Design the cross member that ties the main beam of an underwater machine's platform to its outer rim. The beam's side face and the rim's inner face are parallel, 650 mm apart, and both are 100 mm high; a 12 mm steel floor lies on top, flush with both. At worst two members share a 200 kg pump set, doubled for shock, so each takes 2 kN, possibly right at the rim. The platform works in sea water down to 20 m. Sixteen are needed a year.

Sixteen a year with two flat faces to meet calls for stock section, sawn square and welded: S235 box, 50 × 100 with a 4 mm wall, 650 long. The 100 mm height brings it level with beam and rim, so the floor rests on all three.

If the rim gave no help, 2 kN at the far end would make 1.3 kN m. The section's modulus is about 27,000 mm³, so the stress is 48 MPa.

Welded all round at both ends, the tube is sealed and has to stand the water outside. At 20 m, 0.2 MPa on the 92 mm flat of the wall gives 0.2 × 92² / (2 × 4²) = 53 MPa. It therefore needs no flood holes, and its inside stays dry and unpainted.

CAD program (FreeCAD, mm):

```python
"""Outrigger."""

import FreeCAD as App
import Part
from FreeCAD import Vector

BEAM_H = 100
SKIRT_W = 50
SKIRT_X = 1015
BAY_X = 280
MAIN_BEAM_W = 60


def rounded_bar(w, h, radius, length):
    """A bar along z, centred on the z axis, with its long edges rounded."""
    bar = Part.makeBox(w, h, length, Vector(-w / 2, -h / 2, 0))
    long_edges = [e for e in bar.Edges if e.BoundBox.ZLength > length / 2]
    return bar.makeFillet(radius, long_edges)


def box_section(w, h, wall, length):
    outer = rounded_bar(w, h, 1.5 * wall, length)
    inner = rounded_bar(w - 2 * wall, h - 2 * wall, wall / 2, length)
    return outer.cut(inner)


OUTRIGGER_START = BAY_X + MAIN_BEAM_W
length = SKIRT_X - SKIRT_W / 2 - OUTRIGGER_START
w = SKIRT_W

result = box_section(w, BEAM_H, 4, length)
Part.show(result)
```
